One corner of a quadcopter's cage: it guards a propeller from below and around, and is the foot the aircraft stands on. Measure from the rotor's axis at the ground, 0° pointing outward. The propeller is 178 mm across and turns 51 to 60 mm up; its shaft ends at 46.5 mm.

An upper guard plugs in at ±31° and ±93° with tongues 1.8 x 19 mm at radius 105.2 mm, reaching from 57.5 down to 50.5 mm, each with a 0.5 mm outward barb below 54 mm. At 180° and 103.9 mm, a screw with a 4 mm shoulder clamps 3.4 mm of this part up against a face at 56.1 mm. Beyond it, 141.4 mm from the axis, is the centre of a lamp housing 66 mm across. Under the housing, from 42.5 down to 6 mm, hangs a globe up to 83 mm across. It covers the screw from below, so it goes on after this part.

Equal corners adjoin, their axes 200 mm away at ±135°. Clips 2.8 mm long tie each pair together, round a section of 4.8 x 3.6 mm. It may land with all 7 N on one corner. 40,000 a year.

Air must pass freely, so this is an open basket of thin bars, moulded in PA6-GF30 for stiffness and toughness. The ribs spread from a flat pentagon floor of 39 mm radius out to the rim, so a plain core lifts out. The bars are rounded above and below, with 6° of draft on their flanks.

The rim runs at 106 mm radius, 54 mm up. Toward the lamp it becomes two straight legs, 0.2 mm from the neighbours' legs, joined by a quarter ring of 42 mm radius round the lamp. The blade tips clear everything by about 8 mm. Small pips on the legs keep the clips from sliding.

Each socket's slot is 2 mm wide for the 1.8 mm tongue. Its lower half is 0.5 mm wider outward, which leaves a ledge for the barb. The screw's ear is 3.4 mm high with a 4.2 mm hole. Landing strength still has to be tested by dropping it.

CAD program (build123d, mm):

```python
"""Basket."""

import functools
import math
from build123d import *

ROTOR_XY = 100
ROTOR_STATION = ROTOR_XY * math.sqrt(2)
DRAFT = 1
RING_SCREW = 37.5
CAGE_SHOULDER_D = 4
SHOULDER_PLAY = 0.2
RIB_ANGLES = (-93, -31, 31, 93)
RIB, TIE, RIM, RING = (2.5, 3.6), (2.3, 3.2), (2.3, 3.6), (2.8, 4)  # bars: width, height
BAR_DRAFT, KNEE_R = 6, 5
RIM_R, RIM_Z, RIM_BLEND = 106, 54, 25
LEG_OFFSET, RING_R, RING_GAP = 1.25, 42, 0.15
RING_EAR_D, RING_EAR_H = 7.4, 3.4
PIP_STATIONS, PIP_SHIFT, PIP_L, PIP_PROUD, PIP_H, POST_H = (54, 90, 124), 2.6, 2.2, 0.4, 1.1, 1.8
FLOOR_R, FLOOR_Z = 39, RIB[1] / 2
FRONT_RIB = ((FLOOR_R - 0.4, FLOOR_Z), (64, FLOOR_Z), (99.5, 32), (101.8, RIM_Z), (104.3, RIM_Z))
SIDE_RIB = (FRONT_RIB[0], (70.5, FLOOR_Z), *FRONT_RIB[2:])
INNER_RIB = (FRONT_RIB[0], (62, FLOOR_Z), (97.6, 47), (ROTOR_STATION - RING_R, RIM_Z))
SOCKET_R, SOCKET_T, SOCKET_L, SOCKET_BOTTOM, SOCKET_TOP = 105.4, 4.6, 27.5, 49.5, 57.5
SLOT_R, SLOT_T, SLOT_L = 105.2, 2, 23.5
SLOT_MOUTH = 0.4
BARB = 0.5
FOOT_Z = RIM_Z + RING_EAR_H / 2 + 0.4
UP = (Align.CENTER, Align.CENTER, Align.MIN)


def polar(radius, angle, z=0, aside=0):
    a = math.radians(angle)
    return (radius * math.cos(a) - aside * math.sin(a), radius * math.sin(a) + aside * math.cos(a), z)


def level(z):
    return Plane.XY.offset(z)


def patch(x0, x1, width, z, angle=0, y=0):
    """A level rectangle from x0 to x1 along the direction angle."""
    return Face(Wire.make_polygon([polar(x, angle, z, y + s * width / 2) for x, s in ((x0, -1), (x1, -1), (x1, 1), (x0, 1))]))


def bar(path, size, side):
    """A cage bar: round above and below, its flanks drafted from the parting. side is level and square to the path's start."""
    width, height = size
    sin, cos = math.sin(math.radians(BAR_DRAFT)), math.cos(math.radians(BAR_DRAFT))
    r = (width * cos - height * sin) / 2 / (1 - sin)
    x, y = r * cos, height / 2 - r + r * sin
    with BuildPart() as swept:
        with BuildSketch(Plane(origin=path @ 0, x_dir=side, z_dir=path % 0)):
            with BuildLine():
                for s in (1, -1):
                    Polyline((s * x, -y), (s * width / 2, 0), (s * x, y))
                    ThreePointArc((x, s * y), (0, s * height / 2), (-x, s * y))
            make_face()
        sweep(path=path)
    return swept.part


def rib(points, angle, size):
    """A bar in an upright plane; a short last leg takes a tight knee."""
    with BuildLine() as path:
        radii = [KNEE_R if math.dist(a, b) > KNEE_R else 0.6 * size[1] for a, b in zip(points[1:], points[2:])]
        FilletPolyline(*(polar(r, angle, z) for r, z in points), radius=radii)
    return bar(path.wire(), size, polar(1, angle + 90))


def level_bar(path, size):
    return bar(path, size, Vector(0, 0, 1).cross(path % 0))


def legs():
    """Each leg of a basket: a frame whose x runs from the lamp's centre, midway between this leg and the neighbour's, and the side of it that the leg lies on."""
    return [(Location((-ROTOR_STATION, 0, 0), (0, 0, 45 * s)), -s) for s in (1, -1)]


@functools.cache
def make_basket():
    reach = ROTOR_XY - LEG_OFFSET
    corner = ROTOR_XY + math.sqrt(RIM_R ** 2 - reach ** 2)
    (start, knee), (end, other) = [[(frame * Location((x, side * LEG_OFFSET, RIM_Z))).position for x in (RING_R, corner)] for frame, side in legs()]
    with BuildLine() as hoop:
        Line(start, knee)
        ThreePointArc(knee, (RIM_R, 0, RIM_Z), other)
        Line(other, end)
    with BuildSketch() as lobe:
        make_face([*hoop.edges(), Edge.make_line(end, start)])
        fillet(lobe.vertices().sort_by(Axis.X)[-2:], RIM_BLEND)
    rim = Wire([e for e in lobe.edges() if e.center().X > start.X + 1]).moved(Location((0, 0, RIM_Z - lobe.vertices()[0].Z)))
    sweep_angle = 45 - math.degrees(RING_GAP / RING_R)
    quarter = Edge.make_three_point_arc(*(Vector(polar(RING_R, a, RIM_Z)) - (ROTOR_STATION, 0, 0) for a in (-sweep_angle, 0, sweep_angle)))
    with BuildLine() as pentagon:
        FilletPolyline(*(polar(FLOOR_R, a, FLOOR_Z) for a in (*RIB_ANGLES, 180)), radius=2, close=True)
    with BuildPart() as basket:
        add([level_bar(rim, RIM), level_bar(quarter, RING), level_bar(pentagon.wire(), RIB)])
        for angle in RIB_ANGLES:
            for height in (SOCKET_TOP, SOCKET_BOTTOM):
                extrude(patch(SOCKET_R - SOCKET_T / 2, SOCKET_R + SOCKET_T / 2, SOCKET_L, RIM_Z, angle), height - RIM_Z, taper=DRAFT)
            add(rib(FRONT_RIB if abs(angle) < 45 else SIDE_RIB, angle, TIE))
            # The tongue's slot; its lower half is wider, and leaves a ledge for the barb
            extrude(patch(SLOT_R - SLOT_T / 2, SLOT_R + SLOT_T / 2, SLOT_L, RIM_Z, angle), SOCKET_TOP - RIM_Z, taper=-DRAFT, mode=Mode.SUBTRACT)
            extrude(patch(SLOT_R - SLOT_T / 2, SLOT_R + SLOT_T / 2 + BARB, SLOT_L, RIM_Z, angle), SOCKET_BOTTOM - RIM_Z, taper=-DRAFT, mode=Mode.SUBTRACT)
            extrude(patch(SLOT_R - SLOT_T / 2, SLOT_R + SLOT_T / 2, SLOT_L, SOCKET_TOP - 2 * SLOT_MOUTH, angle), 3 * SLOT_MOUTH, taper=-math.degrees(math.atan(0.5)), mode=Mode.SUBTRACT)
        add(rib(INNER_RIB, 180, TIE))
        # Ear for the screw into the frame
        with BuildSketch(level(RIM_Z)) as ear:
            with Locations((RING_SCREW - ROTOR_STATION, 0)):
                Circle(RING_EAR_D / 2)
                Rectangle(RING_R - RING_SCREW, RING_EAR_D, align=(Align.MIN, Align.CENTER))
        extrude(amount=FOOT_Z - RIM_Z, taper=2 * DRAFT)
        extrude(ear.sketch, RING_EAR_H - FOOT_Z + RIM_Z, dir=(0, 0, -1), taper=2 * DRAFT)
        with Locations((RING_SCREW - ROTOR_STATION, 0, RIM_Z)):
            Cylinder((CAGE_SHOULDER_D + SHOULDER_PLAY) / 2, 2 * RING_EAR_H, mode=Mode.SUBTRACT)
        # Pips on the legs keep the clips in their places; a post stands where each leg meets the ring
        for frame, side in legs():
            for station in PIP_STATIONS:
                middle = station + side * PIP_SHIFT
                foot = frame * patch(middle - PIP_L / 2, middle + PIP_L / 2, RIM[0] + PIP_PROUD - 0.2, RIM_Z, y=side * (LEG_OFFSET + PIP_PROUD / 2 + 0.1))
                extrude(foot, RIM[1] / 2 + PIP_H, dir=(0, 0, 1), taper=BAR_DRAFT)
            with Locations(frame * Location((RING_R, side * (LEG_OFFSET + 0.3), RIM_Z))):
                Cone(RIM[0] / 2, RIM[0] / 2 - 0.3, RING[1] / 2 + POST_H, align=UP)
    return basket.part


result = make_basket()
```
